This upright wall parts the electrics bay of a small driverless tug from its battery bay and holds the hood's rear edge. Measure sideways from the centre line and up from the ground.

It stands on a 6 mm steel floor plate, top at 30, which can still be slotted. The frame sides' inner faces lie at ±245.5, up to 110. The hood's underside is at 312 out to ±110 and falls 0.182 mm per mm beyond; keep clear of it. Two hood tabs lie on the rear face, with 5.5 holes for M4 screws at ±81, height 293. No nut can be held there.

Looms pass at (−226, 100), (−176, 72) and (226, 100), in grommets for 28 mm holes, sold for 3 or 4 mm panels. Loads are the hood's weight and cable pull. Dry indoor use; 80 a year.

The loads are small, so the screws settle the thickness. With no nut behind, the wall itself must hold the M4 threads: 4 mm gives 5.7 turns, 3 mm only 4.3. It is one flat S235 plate, laser-cut, then drilled and tapped at ±81. It needs no bend and no tool.

The lower edge sits on the floor at 30. Two tenons, 30 long at ±60, reach 5 into the 6 mm floor plate, so the wall finds its place for welding without a jig and nothing stands out below. The side edges at ±245.5 meet the frame sides, where they are welded too.

The top edge follows the hood in three straight lines, 4 below its underside, so the hood rests on its fixings and not on this edge. The three 28 mm holes are cut with the outline; the outer ones leave 5.5 mm of plate to the side edge.

The part in build123d (millimetres):

```python
"""Front bulkhead."""

import math
from collections import namedtuple
from build123d import *

def tan(degrees):
    return math.tan(math.radians(degrees))


SIDES = (-1, 1)
UP = (0, 0, 1)
AFT = (1, 0, 0)
Bore = namedtuple("Bore", "kind d at along depth")  # kind: drill, ream, tap or blind tap
PITCH = {3: 0.5, 4: 0.7, 5: 0.8, 6: 1, 8: 1.25, 10: 1.5, 12: 1.75, 16: 1.5}  # M16 x 1.5: the thread of panel connectors, EN 60423
HALF = 252.5
ROOF_Z = 314
SHOULDER_Z = 288
CREASE_Y = 110
FALL = (ROOF_Z - SHOULDER_Z) / (HALF - CREASE_Y)
KINK_X, HOOD_SLOPE, REAR_SLOPE = -645, 22, 2.5
HOOD_SEAM = -393
REAR_SEAM = -162
SEAM = 2
REAR_START = REAR_SEAM + SEAM / 2
MIDDLE_X = (HOOD_SEAM + REAR_SEAM) / 2
BAND_T = 3
TAB_Y = (62, 100)
TAB_SCREWS = [(side * sum(TAB_Y) / 2, 293) for side in SIDES]
DECK_Z = 30
FRAME_HALF = HALF - BAND_T
SIDE_T = 4
INSIDE_Y = FRAME_HALF - SIDE_T
BULKHEAD_T, BULKHEAD_GAP = 4, 6
GROMMET_D = 28
FRONT_GROMMETS = [(-226, 100), (-176, 72), (226, 100)]
TENON_L = 30
TENON_DEPTH = 5
BULKHEAD_TENON_Y = 60


def roof(x, y):
    """The point of the roof's outer face above x, y."""
    drop = FALL * max(abs(y) - CREASE_Y, 0) + tan(HOOD_SLOPE) * max(KINK_X - x, 0) + tan(REAR_SLOPE) * max(x - REAR_START, 0)
    return Vector(x, y, ROOF_Z - drop)


def on(point, axis=UP, x=None):
    """The place at a point whose z runs along the axis."""
    return Plane(point, x_dir=x, z_dir=axis).location


BULKHEAD_BORES = [Bore("tap", 4, (0, y, z), AFT, BULKHEAD_T) for y, z in TAB_SCREWS]


def outline(points, plane=Plane.XY, radius=0):
    with BuildSketch(plane) as sketch:
        with BuildLine():
            Polyline(*points, close=True)
        make_face()
        if radius:
            fillet(sketch.vertices(), radius)
    return sketch.sketch


def rod(d, low, high, place=Pos(), mode=Mode.ADD):
    with Locations(place * Pos(0, 0, (low + high) / 2)):
        Cylinder(d / 2, high - low, mode=mode)


def block(x, y, z, mode=Mode.ADD):
    """A box between two values on each axis; one number is a width about 0."""
    spans = [span if isinstance(span, tuple) else (-span / 2, span / 2) for span in (x, y, z)]
    with Locations(tuple(sum(span) / 2 for span in spans)):
        Box(*(abs(high - low) for low, high in spans), mode=mode)


def core_drill(d):
    return round(d - PITCH[d] + 0.01, 1)


def core_depth(bore):
    """How far the tap drill's full diameter goes into a blind hole."""
    return bore.depth + 3 * PITCH[bore.d]


def drill(bores):
    for bore in bores:
        place = on(bore.at, bore.along)
        rod(bore.d, 0, bore.depth, place, Mode.SUBTRACT)
        if bore.kind == "blind tap":
            core = core_drill(bore.d)
            rod(core, 0, core_depth(bore), place, Mode.SUBTRACT)
            with Locations(place * Pos(0, 0, core_depth(bore))):
                Cone(core / 2, 0, core / 2 / tan(59), align=(Align.CENTER, Align.CENTER, Align.MIN), mode=Mode.SUBTRACT)


def tenons(places, size):
    with Locations(*places):
        block(*size, (DECK_Z - TENON_DEPTH, DECK_Z))


def pierce(d, places, depth=6):
    for place in places:
        rod(d, -depth, depth, place, Mode.SUBTRACT)


def bulkhead_outline():
    top = [(y, roof(MIDDLE_X, y).Z - BULKHEAD_GAP) for y in (INSIDE_Y, CREASE_Y, -CREASE_Y, -INSIDE_Y)]
    return outline([(-INSIDE_Y, DECK_Z), (INSIDE_Y, DECK_Z), *top], Plane.YZ)


with BuildPart() as bulkhead:
    extrude(bulkhead_outline(), BULKHEAD_T, dir=AFT)
    tenons([(BULKHEAD_T / 2, side * BULKHEAD_TENON_Y) for side in SIDES], (BULKHEAD_T, TENON_L))
    pierce(GROMMET_D, [on((0, *at), AFT) for at in FRONT_GROMMETS])
    drill(BULKHEAD_BORES)

result = bulkhead.part
```
